- Holds a micro servo upright inside a puppet's head, where it swings both eyes.
- Datum: the top of the head's floor, under the servo's output axis.
- The undersides of the servo's ears must lie 21 mm above the floor.
- Servo: case 22.8 × 12.2 mm, reaching 15.9 mm below the ears; ear holes 27.8 mm apart. The case's middle is 5.3 mm to one side of the output axis. The lead leaves the end nearer that axis, about 4 mm above the case's bottom.
- Room: a bulkhead stands 8 mm in front of the servo's axis, and cables rise 8 mm behind it.
- Torque to hold: 0.18 N m at the peak, about the upright axis.
- Dry; it starts and stops quickly.
- Two heads are built a year.

The servo hangs by its ears, so it needs two posts 21 mm high and a gap between them. I cut both as one U from 12 mm plywood. That is about as thick as the servo is wide, and it fits the 16 mm between bulkhead and cables.

The gap is 23.3 mm wide, 0.5 mm more than the case, and 16.4 mm deep, so the case clears the bottom by 0.5 mm. The 4.6 mm left below joins the posts and gives a full-length foot to glue to the floor. At 46 mm overall each post is 11 mm wide.

In a plain gap the lead would have no way out: the post beside it stands only about 0.25 mm from the case, and the servo couldn't go in. So that post has a notch through its full thickness, 4 mm deep and 7 mm high from the bottom of the gap. It ends 1.4 mm below the screw pilot and leaves 7 mm of the post's width. The servo slides in from the front, lead first, before the bulkhead is fitted.

Screw pilots, 1.6 mm in diameter and 8 mm deep, go down into the posts 27.8 mm apart. The load on each is small: 0.18 / 0.0278 = 6.5 N. They leave under 1.5 mm of wood beside the gap, so I soak them with thin glue before the screws go in.

The part in OpenSCAD (millimetres):

```openscad
// Cradle. Holds the eye servo upright by its ears; y runs up from the head's floor.
//
// x = 0 is the servo's output axis; z runs forward from the back face, which lies 6 mm behind that axis.

$fn = 96;

eps = 0.01;

PILOT = 1.6;  // pilot drill in wood for a 2.2 mm screw
PLY = 6;
BOARD = 12;

// micro size servo
MICRO_LENGTH = 22.8;
MICRO_PITCH = 27.8;
MICRO_DOWN = 15.9;
MICRO_AXIS = 6.1;
MICRO_TOP = 15;

SERVO_PLAY = 0.5;
CRANK_Z = 42;
CRADLE_L = 46;
CRADLE_H = CRANK_Z - MICRO_TOP - PLY;
NOTCH_W = 4;  // way out for the servo's lead, from the bottom of the gap
NOTCH_H = 7;
PILOT_DEPTH = 8;

servo_middle = MICRO_AXIS - MICRO_LENGTH / 2;
gap_w = MICRO_LENGTH + SERVO_PLAY;
gap_floor = CRADLE_H - MICRO_DOWN - 0.5;


module profile() {
    difference() {
        translate([servo_middle - CRADLE_L / 2, 0])
            square([CRADLE_L, CRADLE_H]);
        translate([servo_middle - gap_w / 2, gap_floor])
            square([gap_w, CRADLE_H - gap_floor + 1]);
        translate([MICRO_AXIS + SERVO_PLAY / 2 - NOTCH_W, gap_floor])
            square([2 * NOTCH_W, NOTCH_H]);  // half of it lies in the gap
    }
}


module ear_holes() {
    for (side = [-1, 1])
        translate([servo_middle + side * MICRO_PITCH / 2, CRADLE_H + eps, BOARD / 2])
            rotate([90, 0, 0])
                cylinder(d = PILOT, h = PILOT_DEPTH + eps);
}


module cradle() {
    difference() {
        linear_extrude(height = BOARD)
            profile();
        ear_holes();
    }
}

cradle();
```
